- Links a mower's left front caster wheel to its swivel bearings.
- Datum: the vertical swivel axis; heights from the ground.
- Swivel bearings: 8 mm bore, from 114 to 148 mm high.
- Wheel: 98 mm across and 52 mm wide, centred sideways on the swivel axis, axle 49 mm high and 22 mm behind the axis. Its two bearings, 8 mm bore, have their outer faces 23 mm either side of the wheel's middle. The tread tapers to both sides: 12 mm from the middle its radius is 0.9 mm smaller.
- Each bearing pair is held between two 1.6 mm washers, 16 mm across; a push-on cap goes outside one of them and needs 4 mm of shaft.
- With the wheel trailing like this, the stem must pass it on the side away from the mower's middle. The blades pass about 82 mm from the swivel axis.
- Load: 118 N up at the wheel, in any direction of travel.
- Wet grass and fertiliser; 20,000 a year.

All four bearings have an 8 mm bore, so one 8 mm rod can be swivel pin, leg and axle together. Bent from bright-drawn stainless, it needs no machined seats, no plating and no casting die.

- The leg stands 37 mm beside the wheel's middle: 23 to the bearing face, 1.6 for the washer and 12 for the bend.
- The crank lies 99 mm high. Its bend ends at 111 mm, just under the welded washer below the lower bearing. About 2.5 mm remains over the wheel's tread, which is tight for wet grass.
- At the top of the leg the load acts 37 mm sideways and 22 mm rearward, 43 mm in all. 118 x 43 / 50 mm³ gives about 100 MPa, half of what annealed 304 bears before it yields.
- Both ends run 5.6 mm past the bearings for washer and cap, and have 0.5 mm chamfers.

The part in CadQuery (millimetres):

```python
"""Left caster stem."""

import cadquery as cq

TRAIL = 22
CASTER_R = 49
CASTER_HUB = 23
ROD, ROD_BEND, CRANK_X, CRANK_Z = 8, 12, 37, 99
SLEEVE_TOP = 148
STEM_END = 5.6


def stem_path(side):
    """Corners of a stem's middle line, from its top; the swivel axis is z, the floor z = 0."""
    return [(0, 0, SLEEVE_TOP + STEM_END), (0, 0, CRANK_Z), (-side * CRANK_X, 0, CRANK_Z), (-side * CRANK_X, -TRAIL, CASTER_R), (side * (CASTER_HUB + STEM_END), -TRAIL, CASTER_R)]


def bent_wire(points, radius):
    """Line through the points with rounded corners; every corner is square."""
    points = [cq.Vector(*p) for p in points]
    edges = []
    start = points[0]
    for before, corner, after in zip(points, points[1:], points[2:]):
        along = (corner - before).normalized()
        bend_start = corner - along * radius
        bend_end = corner + (after - corner).normalized() * radius
        edges.append(cq.Edge.makeLine(start, bend_start))
        edges.append(cq.Edge.makeTangentArc(bend_start, along, bend_end))
        start = bend_end
    edges.append(cq.Edge.makeLine(start, points[-1]))
    return cq.Wire.assembleEdges(edges)


side = 1

rod = (
    cq.Workplane("XY", origin=stem_path(side)[0])
    .circle(ROD / 2)
    .sweep(bent_wire(stem_path(side), ROD_BEND))
    .faces("%PLANE")
    .edges()
    .chamfer(0.5)
)

result = rod
```
